This is the frame of a robot mop's swivelling drive unit. Origin: swivel axis at floor level; x along the axle, z up, mm.
- Motor 24.2 × 18.3 (flat) × 30.5, front at y −10, shaft z 26.5; square thrust cups 4.6 wide, backs at y 12.15 and −46.65, 19 N.
- Axle z 16; square bushes 5.4, x ±30.8 to ±33.8, set 0.08 low; up to 50 N each.
- Wheels 32 across, x ±35.1 to ±47, turn inside the frame.
- Four 2 mm gear pins at (−9, 4.5), (−9, 16), (0, 29.8), (0, 45.8), tops z 38; gears end at z 34.
- Last gear, 17.6 across, meshes outside at z 24 to 30 with a ring of 106.4 bore.
- Guide balls touch at radius 57.7, z 12.4.
- On top: contact disc 60 across, screwed down at (±24, 12), its leads passing through the frame at (±19, −19); spring 11.8 across; keyed sliding bush, bore 7, flat 2.9 off-axis, z 40.5 to 54.5, ±1.5 travel; retaining washer.
- Gearbox cover and bottom disc screw on from below at z 16, at (±16, ±29) and (±27, ±25).
- Damp floors; 100,000 a year.

Gears, motor and axle all need their centres held to each other, so I put their main seats in one ABS moulding, an inverted bucket with 2 mm walls. These seats open downward and leave the mould in one direction.

The skirt, 57.6 mm in radius, runs inside the balls. Above z 22 it steps in to a drum of 52.2 mm, which clears the ring's teeth by 1 mm. The last gear reaches 54.6 mm, so it needs a window; 3° of draft lets the two mould halves shut against each other there without a slide.

Bosses grip each pin over 3.8 mm. The thrust cups lie against ribbed walls, and forked walls take the bushes. The post is 6.8 mm across with a flat as key, and ends at z 56, which leaves the bush its 1.5 mm upward; the deck at z 39 stops it below. A low ring round the post seats the spring and centres the contact disc. The covers' screw bosses are cored from above to avoid thick lumps.

The model, in CadQuery:

```python
"""Carrier."""

from math import acos, atan2, cos, degrees, dist, radians, sin, sqrt, tan
import cadquery as cq

WALL, RIB, DRAFT = 2, 1.2, 0.7
BOSS = 6
PILOT = 2.1
SMALL_BOSS = 4.6
SMALL_PILOT = 1.75
PILOT_DEPTH, LEAD_IN = 7.5, 0.3


def mirrored(x, y):
    return [(x, y), (-x, y), (-x, -y), (x, -y)]


def polar(radius, angle, centre=(0, 0)):
    return (centre[0] + radius * cos(radians(angle)), centre[1] + radius * sin(radians(angle)))


WHEEL_D = 32
TRACK = 84
AXLE_Z = WHEEL_D / 2
KNURL_TIGHT = 0.03
AXLE_SLOT = 3.6
HUB_X = 35.1
AXLE_BUSH = 5.4
AXLE_BUSH_X = HUB_X - 1.3
FINE = 0.5
COARSE = 0.8
WORM_PD = 6
AXLE_TEETH = 30
SEAT_DROP = 0.08  # the weight keeps the axle at the top of its bushes, so these lie that much lower
MOTOR_Z = AXLE_Z + (WORM_PD + FINE * AXLE_TEETH) / 2
MOTOR_Y = -10
MOTOR_FLATS = 18.3
MOTOR_LONG = 30.5
MOTOR_NOSE = 6.2
SHAFT_LONG = 20.5
TAG_X = 7.5
MOTOR_RIBS = (MOTOR_Y - 5, MOTOR_Y - MOTOR_LONG + 5)
SHAFT_TAIL, CUP, CUP_FLOOR, CUP_DEEP, CUP_PLAY = 4.5, 4.6, 1.5, 2, 0.15
CUPS = [(MOTOR_Y + SHAFT_LONG + CUP_PLAY + CUP_FLOOR, 1), (MOTOR_Y - MOTOR_LONG - SHAFT_TAIL - CUP_PLAY - CUP_FLOOR, -1)]  # y of each thrust cup's back, and the way that this back faces, away from the motor
STEER_TEETH, PINION_TEETH, SMALL_TEETH, LARGE_TEETH, DOUBLE_TEETH, RING_PINION_TEETH, RING_TEETH = 24, 22, 24, 42, 22, 20, 135
GEAR_Z = 24
SPUR_Z = 30
SPUR_FACE = 4
PIN_D = 2
PIN_LONG = 18
PIN_Z = 20
GEAR_HUB = 4.8
END_PLAY = 0.2
RING_PLAY = 0.2  # driving pushes the carrier, and its pinion, so far toward the ring


def centres(a, b):
    return FINE * (a + b) / 2


def bearing(a, b):
    return degrees(atan2(b[1] - a[1], b[0] - a[0]))


STEER_AT = (-(WORM_PD + FINE * STEER_TEETH) / 2, 4.5)
SMALL_AT = polar(centres(PINION_TEETH, SMALL_TEETH), 90, STEER_AT)
DOUBLE_AT = (0, COARSE * (RING_TEETH - RING_PINION_TEETH) / 2 - RING_PLAY)
LARGE_SPAN, DOUBLE_SPAN, IDLER_SPAN = centres(SMALL_TEETH, LARGE_TEETH), centres(LARGE_TEETH, DOUBLE_TEETH), dist(SMALL_AT, DOUBLE_AT)
LARGE_AT = polar(LARGE_SPAN, bearing(SMALL_AT, DOUBLE_AT) - degrees(acos((LARGE_SPAN ** 2 + IDLER_SPAN ** 2 - DOUBLE_SPAN ** 2) / (2 * LARGE_SPAN * IDLER_SPAN))), SMALL_AT)
GEAR_PINS = [STEER_AT, SMALL_AT, LARGE_AT, DOUBLE_AT]
SKIRT_R, SKIRT_Z, STEP_Z, DRUM_R, DECK_Z = 57.6, 4, 22, 52.2, 39
BOX_X = 16
BOX_WALL = 1.8
BOX_END = 48
BAY_X = 12.3
PINION_WINDOW = 20
BOX_SCREWS = mirrored(16, 29)
DISC_SCREWS = mirrored(27, 25)
FLOAT = 1.5  # the body rises or sinks so far on the carrier, as the pad swells or mats
SPRING_D = 11.8
SPRING_FITTED = 10
SPRING_SEAT, SPRING_SEAT_HIGH = 15, 1.5
POST_D, POST_FLAT, THRUST_Z = 6.8, 2.8, DECK_Z + FLOAT
FLANGE_Z = DECK_Z + SPRING_FITTED
HUB_TOP = FLANGE_Z + 5.5
PIVOT_PILOT = 2.3
POST_TOP = HUB_TOP + FLOAT
TRACK_SCREWS, TRACK_LEADS = [(24, 12), (-24, 12)], [(19, -19), (-19, -19)]


def lean(height, angle=DRAFT):
    return abs(height) * tan(radians(angle))


def cones(points, z0, d0, z1, d1):
    (z0, d0), (z1, d1) = sorted([(z0, d0), (z1, d1)])
    if d0 == d1:
        solid = cq.Solid.makeCylinder(d0 / 2, z1 - z0)
    else:
        solid = cq.Solid.makeCone(d0 / 2, d1 / 2, z1 - z0)
    return cq.Workplane("XY", origin=(0, 0, z0)).pushPoints(points).eachpoint(lambda at: solid.moved(at), True)


def bosses(points, root, tip, d):
    """Round posts, d across at the tip and drafted toward the root; subtracted, they are cored holes."""
    return cones(points, root, d + 2 * lean(tip - root), tip, d)


def bores(body, points, mouth, floor, d, lead=LEAD_IN):
    """Straight pin holes with a lead-in at the mouth."""
    body = body.cut(cones(points, mouth, d, floor, d))
    if lead:
        body = body.cut(cones(points, mouth, d + 2 * lead, mouth + (lead if floor > mouth else -lead), d))
    return body


def pilots(body, points, mouth, floor, d):
    """Drafted holes for tapping screws and pin ends, d across at half depth."""
    taper = lean(floor - mouth, 0.55)
    body = body.cut(cones(points, mouth, d + taper, floor, d - taper))
    return body.cut(cones(points, mouth, d + taper + 2 * LEAD_IN, mouth + (LEAD_IN if floor > mouth else -LEAD_IN), d))


def block(xs, ys, root, tip, turn=0, draft=DRAFT):
    """A rib or pocket that spans xs and ys at its tip and is drafted toward its root, turned about the z axis."""
    (z0, more0), (z1, more1) = sorted([(root, 2 * lean(tip - root, draft)), (tip, 0)])
    long, wide = abs(xs[1] - xs[0]), abs(ys[1] - ys[0])
    return (
        cq.Workplane("XY", origin=(sum(xs) / 2, sum(ys) / 2, z0))
        .rect(long + more0, wide + more0)
        .workplane(offset=z1 - z0)
        .rect(long + more1, wide + more1)
        .loft(ruled=True)
        .rotate((0, 0, 0), (0, 0, 1), turn)
    )


def about(middle, width):
    return (middle - width / 2, middle + width / 2)


def ring(points):
    """A closed section, given as (radius, z), revolved about the z axis."""
    return cq.Workplane("XZ").polyline(points).close().revolve(360, (0, 0, 0), (0, 1, 0))


def carrier_outside():
    """Half section of the carrier's skirt, step and drum."""
    return [(SKIRT_R, SKIRT_Z), (SKIRT_R - lean(STEP_Z - SKIRT_Z), STEP_Z), (DRUM_R, STEP_Z), (DRUM_R - lean(DECK_Z - STEP_Z), DECK_Z), (0, DECK_Z)]


def post_section(z, play=0):
    """The drafted post at height z; its flat keeps the pivot bush from turning on the spring."""
    taper = lean(z - THRUST_Z, 0.55)
    radius, flat = POST_D / 2 + play - taper, POST_FLAT + play - taper
    half = sqrt(radius ** 2 - flat ** 2)
    return cq.Workplane("XY", origin=(0, 0, z)).moveTo(flat, half).threePointArc((-radius, 0), (flat, -half)).close().val()


under, step_under, back = DECK_Z - WALL, STEP_Z - WALL, MOTOR_Y - MOTOR_LONG
skirt_in = SKIRT_R - WALL - lean(step_under - SKIRT_Z)
bush_foot, bush_top = about(AXLE_Z - SEAT_DROP, AXLE_BUSH)
cup_foot, cup_top = about(MOTOR_Z, CUP)

walls = cq.Workplane("XY")
for side in (-1, 1):
    walls = (
        walls.union(block((side * BOX_X, side * (BOX_X + BOX_WALL)), (MOTOR_Y, BOX_END), under, AXLE_Z, draft=0.55))
        .union(block((side * BAY_X, side * (BAY_X + 1.4)), (back - 1.9, MOTOR_Y + 1), under, AXLE_Z, draft=0.55))
        .union(block((side * (TAG_X + 2), side * (BAY_X + 1)), (back - 1.9, back - 0.3), under, AXLE_Z, draft=0.55))
    )
walls = walls.union(block(about(0, 2 * BOX_X + 2), (MOTOR_Y + 0.2, MOTOR_Y + 1.7), under, AXLE_Z, draft=0.55))
nose = MOTOR_NOSE / 2 + 0.05
slot = (
    cq.Workplane("XZ", origin=(0, MOTOR_Y, 0))
    .moveTo(-nose, MOTOR_Z)
    .threePointArc((0, MOTOR_Z + nose), (nose, MOTOR_Z))
    .lineTo(nose + 0.4, AXLE_Z)
    .lineTo(-nose - 0.4, AXLE_Z)
    .close()
    .extrude(3, both=True)
)
axle = cq.Workplane("YZ", origin=(0, 0, AXLE_Z)).circle(AXLE_SLOT / 2).extrude(TRACK / 2, both=True)
walls = walls.cut(slot).cut(axle)
for side in (-1, 1):  # a forked wall beside each wheel takes its bush
    walls = (
        walls.union(block((side * (AXLE_BUSH_X - 1.8), side * (AXLE_BUSH_X - 0.1)), about(0, 18), under, bush_foot, draft=0.55))
        .union(block((side * (BOX_X + 1), side * (AXLE_BUSH_X - 1)), about(0, RIB), under, STEP_Z, draft=0.55))
        .cut(block(about(side * AXLE_BUSH_X, 6), about(0, AXLE_BUSH + 0.05), bush_foot, bush_top))
        .cut(block(about(side * AXLE_BUSH_X, 6), about(0, AXLE_BUSH), bush_foot, bush_foot + 0.6, draft=40))
    )
for y, way in CUPS:  # each thrust cup lies in the corner into which the worm's forces push it
    reach = (y - way * (CUP_FLOOR + CUP_DEEP), y + way)
    walls = (
        walls.union(block((-1.5, BOX_X + 1 if way > 0 else CUP / 2 + 1.6), (y + way * 0.05, y + way * 1.7), under, cup_foot, draft=0.55))
        .union(block(about(0, RIB), reach, under, cup_top, draft=0.55))
        .union(block((CUP / 2 + 0.05, CUP / 2 + 0.05 + RIB), reach, under, cup_foot + 0.5, draft=0.55))
    )
walls = walls.union(block(about(0, RIB), (CUPS[1][0] - 1, 1 - DRUM_R), under, cup_foot + 0.5, draft=0.55))

carrier = (
    ring(carrier_outside()[2:] + [(0, under), (DRUM_R - WALL - lean(under - step_under), under), (DRUM_R - WALL, step_under), (skirt_in, step_under), (skirt_in, STEP_Z)])
    .edges(cq.selectors.NearestToPointSelector((0, 0, under)))
    .fillet(1)
    .cut(block(about(0, PINION_WINDOW), (DOUBLE_AT[1] - 2, SKIRT_R), step_under, under, draft=3))  # window of the ring pinion
    .union(ring(carrier_outside()[:2] + [(skirt_in - lean(WALL), STEP_Z), (SKIRT_R - WALL, SKIRT_Z)]))
    .union(walls)
)
for y in MOTOR_RIBS:
    carrier = carrier.union(block(about(0, 2 * BAY_X + 1), about(y, RIB), under, MOTOR_Z + MOTOR_FLATS / 2))
carrier = carrier.union(bosses(GEAR_PINS, under, SPUR_Z + SPUR_FACE + END_PLAY, GEAR_HUB + 0.4))
carrier = bores(carrier, GEAR_PINS, SPUR_Z + SPUR_FACE + END_PLAY, PIN_Z + PIN_LONG, PIN_D - KNURL_TIGHT, 0.2)
carrier = carrier.union(bosses(BOX_SCREWS + DISC_SCREWS, under, AXLE_Z, BOSS - 0.4))
for at in DISC_SCREWS:
    carrier = carrier.union(block((dist(at, (0, 0)), DRUM_R - 1), about(0, RIB), under, GEAR_Z + 2, turn=bearing((0, 0), at)))
carrier = pilots(carrier, BOX_SCREWS + DISC_SCREWS, AXLE_Z, AXLE_Z + PILOT_DEPTH, PILOT)
carrier = carrier.cut(bosses(BOX_SCREWS + DISC_SCREWS, DECK_Z, AXLE_Z + PILOT_DEPTH + 1.5, 3))
carrier = carrier.union(bosses(TRACK_SCREWS, under, DECK_Z - 7.5, SMALL_BOSS))
carrier = pilots(carrier, TRACK_SCREWS, DECK_Z, DECK_Z - 6.5, SMALL_PILOT)
carrier = bores(carrier, TRACK_LEADS, under, DECK_Z, 4, 0)
# seat of the float spring, which also centres the track disc
carrier = carrier.union(ring([(SPRING_D / 2 + 0.25, DECK_Z), (SPRING_SEAT / 2, DECK_Z), (SPRING_SEAT / 2 - 0.1, DECK_Z + SPRING_SEAT_HIGH), (SPRING_D / 2 + 0.45, DECK_Z + SPRING_SEAT_HIGH)]))
post = cq.Solid.makeLoft([post_section(DECK_Z), post_section(POST_TOP - LEAD_IN), post_section(POST_TOP, -LEAD_IN)], True)
carrier = carrier.union(cq.Workplane(obj=post))
carrier = pilots(carrier, [(0, 0)], POST_TOP, POST_TOP - 10, PIVOT_PILOT)
carrier = carrier.cut(bosses([(0, 0)], under, POST_TOP - 11.5, 2.6))

result = carrier
```
